We need the side member that carries one drive wheel of a 200 kg floor cleaning robot; 400 a year, one shape for left and right. Heights are from the floor, lengths from the wheel's axle, forward negative. The steel base plate's underside is at 207, and 40 mm square cross tubes meet the member's inner face right below it, at -523 and +17. A bumper plate that needs propping has its top at 134, from -648 to -566. The axle is at height 100: 16 mm, M16 x 1.5, with upright flats 13 apart, and its lead and nut stay on when a wheel is changed. An M12 x 1 sensor sits at +45, height 102. The scrub deck rises to 125 between -521 and -99. The wheel's middle is 38 outboard of the member. It carries 800 N, and 400 N sideways at the floor when turning. The floor is wet.

A flat plate does all of this, so it is laser-cut from 6 mm S235, which welds to the base plate and takes powder coat with the frame. The weakest section is level with the axle, where slot and sensor hole leave 93 mm. There 800 × 41 + 400 × 100 = 73 N m gives 73,000 / (93 × 6² / 6) = about 131 MPa, against 235.

The axle's slot is 13.25 wide and open below, with a small lead-in. The wheel drops out with its nut and lead on, and the flats keep the axle from turning. Ahead of the wheel the lower edge rises to 157, 32 mm over the raised deck. At the front a nose comes down to 134 and props the bumper plate. The sensor's hole is tapped in the plate itself. The outline has no left or right, so one cutting file serves both sides.

The model, in CadQuery:

```python
"""Cheek. x runs to the rear, with the wheel's axle at x = 238; y is the height from the floor. Its nose props the bumper plate's wing; an open slot takes a hub motor's axle by its flats, with the nut and the lead on."""

import math

import cadquery as cq

DROP_D = 12
SHEET = 3
BASE_Z = 210
BUMPER_PLATE_Z = 134
CHEEK_T = 6
AXLE_Y = 238
WHEEL_D = 200
AXLE_D = 16
AXLE_FLATS = 13
LEVER_SWITCH = (AXLE_Y + 45, WHEEL_D / 2 + 2)


def plate(*corners):
    """A plate with (x, y) or (x, y, radius) corners."""
    body = cq.Workplane("XY").polyline([c[:2] for c in corners]).close().extrude(CHEEK_T)
    for c in corners:
        if len(c) > 2:
            corner = cq.selectors.NearestToPointSelector((c[0], c[1], CHEEK_T / 2))
            body = body.edges("|Z").edges(corner).fillet(c[2])
    return body


UNDER = BASE_Z - SHEET

nose = [(-366, UNDER), (-368, 168, 15), (-392, 146, 6), (-392, BUMPER_PLATE_Z), (-335, BUMPER_PLATE_Z), (-305, 157, 10)]
cheek = plate(*nose, (AXLE_Y - 85, 157, 20), (AXLE_Y - 42, 68, 25), (AXLE_Y + 42, 68, 25), (AXLE_Y + 100, 170, 20), (375, 180, 6), (375, UNDER))

# the axle's slot: flat sides, a round top, open below
slot_r = AXLE_D / 2 + 0.15
slot_x = (AXLE_FLATS + 0.25) / 2
slot_y = math.sqrt(slot_r**2 - slot_x**2)
slot = (
    cq.Workplane("XY", origin=(AXLE_Y, WHEEL_D / 2 - 0.15, 0))
    .moveTo(-slot_x, -40)
    .lineTo(slot_x, -40)
    .lineTo(slot_x, slot_y)
    .threePointArc((0, slot_r), (-slot_x, slot_y))
    .close()
    .extrude(CHEEK_T)
)
lead_in = cq.Workplane("XY").polyline([(AXLE_Y, 76), (AXLE_Y - 9, 67), (AXLE_Y + 9, 67)]).close().extrude(CHEEK_T)
switch_hole = cq.Workplane("XY").moveTo(*LEVER_SWITCH).circle(DROP_D / 2).extrude(CHEEK_T)  # M12 x 1

result = cheek.cut(slot).cut(lead_in).cut(switch_hole)
```
